A small computer in a robotic mower is cooled by a metal sink that closes an opening in the floor of a sealed plastic box. Design the seal between the two. The sink's centre pad, 93 × 53 mm with 2 mm corners, lands on the flat floor; round it a flange of 100 × 60 mm with 5 mm corners stays 2 mm above the floor. Two screws come up through open holes in the floor, 43 mm either side of the centre on the long axis. Hose jets reach the underside (IP56), at -10 to 50 °C. We need 60,000 a year.

Water can come up through the opening and also through the two screw holes, so the seal has to run outside both. The ledge round the pad is the place: a closed ring, 100 × 60 mm outside and 93 × 53 mm inside, 3.5 mm wide.

The material is closed-cell foam, which does not soak up water and needs little force; two screws could not squeeze a solid rubber ring evenly along 100 mm. It is 3 mm thick for a gap of 2 mm, so it is squeezed by a third. The metal pad lands on the floor and sets that squeeze, whatever the screws' torque.

A flat ring of one thickness can be die-cut from sheet with a simple steel-rule tool. It needs no holes, as the screws pass inside it.

CAD program (CadQuery, mm):

```python
"""Heat sink gasket. Runs outside the sink's screws, so that their holes lie on the wet side."""

import cadquery as cq

SINK = (100, 60)
FOAM = 3

outer = cq.Workplane("XY").rect(*SINK).extrude(FOAM).edges("|Z").fillet(5)
inner = (
    cq.Workplane("XY", origin=(0, 0, -1))
    .rect(SINK[0] - 7, SINK[1] - 7)
    .extrude(FOAM + 2)
    .edges("|Z")
    .fillet(2)
)

result = outer.cut(inner)
```
